- Guides a robot's cable bundle up through its hollow waist drive and keeps it off the spinning shafts.
- Datum: the reducer's back face, z = 0, upward.
- Bundle: thirteen leads, Ø24.5 together, twisted by up to 170° each way.
- Hollow shafts: bore Ø36, up to 3,700 rpm, from the motor to z = 49.
- Motor's rear cap: fixed, bore Ø33.3, from z = −116 to −109. The tube turns in it at up to 220°/s.
- Upper end: the reducer's pilot, bore Ø36, ends at z = 53.5. The hub above it turns with the tube; it has a recess of Ø85 with its floor at z = 56, then a bore of Ø38 up to z = 61.
- The hub's screws must clamp metal on metal, not the tube.
- 200 a year.

Leads rub on this tube for years, and its lower end turns dry in a plastic bore. Acetal suits both, and at 200 a year I turn it from rod and drill it through.

The radii are tight: 24.5 mm of leads inside, a 36 mm shaft outside. A bore of 29 mm and an outside of 33 give a 2 mm wall, with 1.5 mm of air to the shafts. The same 33 mm runs in the motor's cap with 0.15 mm to each side.

The upper end holds it. A Ø48 flange rests on the reducer's pilot under the hub. It is 2.3 mm thick in 2.5 mm of room, so the hub seats on the reducer and the tube is only shut in. A Ø37.8 nose centres it in the hub's bore. The whole is 177 mm long. Both mouths are chamfered inside, 2.5 mm at the top and 1 mm below, so that no edge cuts the leads.

The model, in build123d:

```python
"""Waist tube."""

import math
from dataclasses import dataclass
from build123d import *

PITCH = {3: 0.5, 4: 0.7, 5: 0.8, 6: 1, 8: 1.25, 10: 1.5}  # ISO 261 coarse threads


def polar(r, angle):
    return r * math.cos(math.radians(angle)), r * math.sin(math.radians(angle))


def ring(d, count, start=0):
    return [polar(d / 2, start + 360 * k / count) for k in range(count)]


@dataclass(frozen=True)
class HollowMotor:
    """A round AC servo motor with a square flange and a hollow shaft. z = 0 is its flange, and the shaft points to +z."""
    watts: int
    frame: float
    body: float
    pilot: float
    circle: float
    bolt: int
    shaft: float  # length
    lengths: tuple  # stator, brake, encoder
    grams: tuple  # stator, rotor, brake, encoder

    @property
    def holes(self):
        return ring(self.circle, 4, 45)


@dataclass(frozen=True)
class HollowReducer:
    """A sealed hat-type strain-wave unit with a hollow input shaft. z = 0 is the back of its fixed flange, and its output ring points to +z."""
    size: int
    flange: tuple  # diameter, thickness
    output: float
    length: float  # to the output face
    pilot: tuple  # diameter on both ends, height over the output face
    cup: float
    shaft: float
    bore: float
    bolt: int
    circle: float
    out_circle: float
    adapter_circle: float
    grams: tuple  # flexspline, rollers, circular spline, wave generator

    @property
    def holes(self):
        return ring(self.circle, 12)

    @property
    def out_holes(self):
        return ring(self.out_circle, 16, 180 / 16)

    @property
    def dowel_at(self):
        return [polar(self.circle / 2, 7.5)]

    @property
    def out_dowel_at(self):
        return [(self.out_circle / 2, 0)]


@dataclass(frozen=True)
class HollowDrive:
    """A hollow reducer with its motor, the adapter between them, and the tube that leads the harness through all three."""
    reducer: HollowReducer
    motor: HollowMotor
    adapter: tuple  # diameters of its nose and of its flange
    tube: tuple  # bore, outside, nose, flange
    hub: float  # of the driven link, from the output face to the screw heads
    screw: int  # length of the adapter's screws

    @property
    def adapter_t(self):
        return SHAFT_OUT + SHAFT_GAP + self.motor.shaft

    @property
    def back(self):
        return -self.adapter_t - sum(self.motor.lengths)

    @property
    def seat_deep(self):
        """The hub's recess, which centres on the output's pilot and shuts the tube's flange in."""
        return self.reducer.pilot[1] + HOLLOW_TUBE_FLANGE_T


LEAD = 0.5
DOWEL_TRAVEL = {3: 1, 4: 2, 6: 2}  # A dowel that only clocks a piece lies in a radial slot, H7 wide and, by its size, so much longer, and leaves the centring to the pilot or the first dowel
PILOT_ROOM = 0.2  # under each pilot and over each cable tube's flange, so that the screwed faces seat
SHAFT_OUT = 12
SHAFT_GAP = 1
HOLLOW_TUBE_FLANGE_T = 2.5
H32 = HollowReducer(32, (142, 28), 113, 49, (85, 4.5), 80, 45, 36, 5, 132, 100, 100, (1450, 100, 1350, 600))
WAIST_AXIS = HollowDrive(H32, HollowMotor(400, 90, 88, 80, 100, 6, 15, (42, 26, 20), (1050, 420, 480, 130)), (114, 114), (29, 33, 38, 48), 12, 30)


def broken(points):
    """An outline in which each corner with a third number is chamfered by that much."""
    out = []
    for k, (u, v, *size) in enumerate(points):
        if not size:
            out.append((u, v))
            continue
        for other in (points[k - 1], points[(k + 1) % len(points)]):
            along = (Vector(other[0], other[1]) - Vector(u, v)).normalized() * size[0]
            out.append((u + along.X, v + along.Y))
    return out


def outline(points, plane=Plane.XY):
    """A closed sketch in which each corner with a third number is rounded to that radius."""
    with BuildSketch(plane) as sketch:
        Polygon(*[p[:2] for p in points], align=None)
        for u, v, *radius in points:
            if radius:
                fillet(sketch.vertices().sort_by_distance((u, v, 0))[0], radius[0])
    return sketch.sketch


def spun(points, plane=Plane.XY):
    """The solid that an outline of radius and height sweeps round the plane's normal."""
    with BuildPart() as solid:
        revolve(outline(points, Plane(plane.origin, plane.x_dir, -plane.y_dir)), Axis(plane.origin, plane.z_dir))
    return solid.part


def dowel_slot(holes):
    """The mouth of a dowel's slot, which points at the plane's origin."""
    (u, v), = holes.points
    with BuildSketch(holes.plane) as slot:
        with Locations((u, v)):
            SlotCenterToCenter(DOWEL_TRAVEL[holes.d], holes.d, rotation=math.degrees(math.atan2(v, u)))
    return slot.sketch


def machine(*patterns):
    """Cuts patterns of holes. Seats get a lead-in, and a blind thread is drilled deeper."""
    for holes in patterns:
        if holes.kind == "slot":
            extrude(dowel_slot(holes), -holes.depth, mode=Mode.SUBTRACT)
            continue
        r, floor = holes.d / 2, -holes.depth
        wall = [(r + LEAD, 0), (r, -LEAD), (r, floor)] if holes.kind == "seat" else [(r, 0), (r, floor)]
        if holes.kind == "tap" and not holes.through:
            core = r - PITCH[holes.d] / 2
            wall += [(core, floor), (core, floor - holes.under * PITCH[holes.d])]
        cutter = spun([(0, 0), *wall, (0, wall[-1][1])])
        with Locations(*holes.places()):
            add(cutter, mode=Mode.SUBTRACT)


def turned(profile, *patterns):
    """A turned piece with its patterns of holes."""
    with BuildPart() as piece:
        add(spun(broken(profile)))
        machine(*patterns)
    return piece.part


def tube_profile(drive):
    """It lies in the driven link's hub, which shuts its flange in, runs in the motor's rear cap, and keeps the harness off the spinning shafts."""
    (bore, outside, nose, flange), seat = (d / 2 for d in drive.tube), drive.reducer.length + drive.reducer.pilot[1]
    face, top = seat + HOLLOW_TUBE_FLANGE_T - PILOT_ROOM, drive.reducer.length + drive.hub
    return [(bore, drive.back, 1), (outside, drive.back, 0.3), (outside, seat), (flange, seat), (flange, face, LEAD), (nose - 0.1, face), (nose - 0.1, top, LEAD), (bore, top, 2.5)]


result = turned(tube_profile(WAIST_AXIS))
```
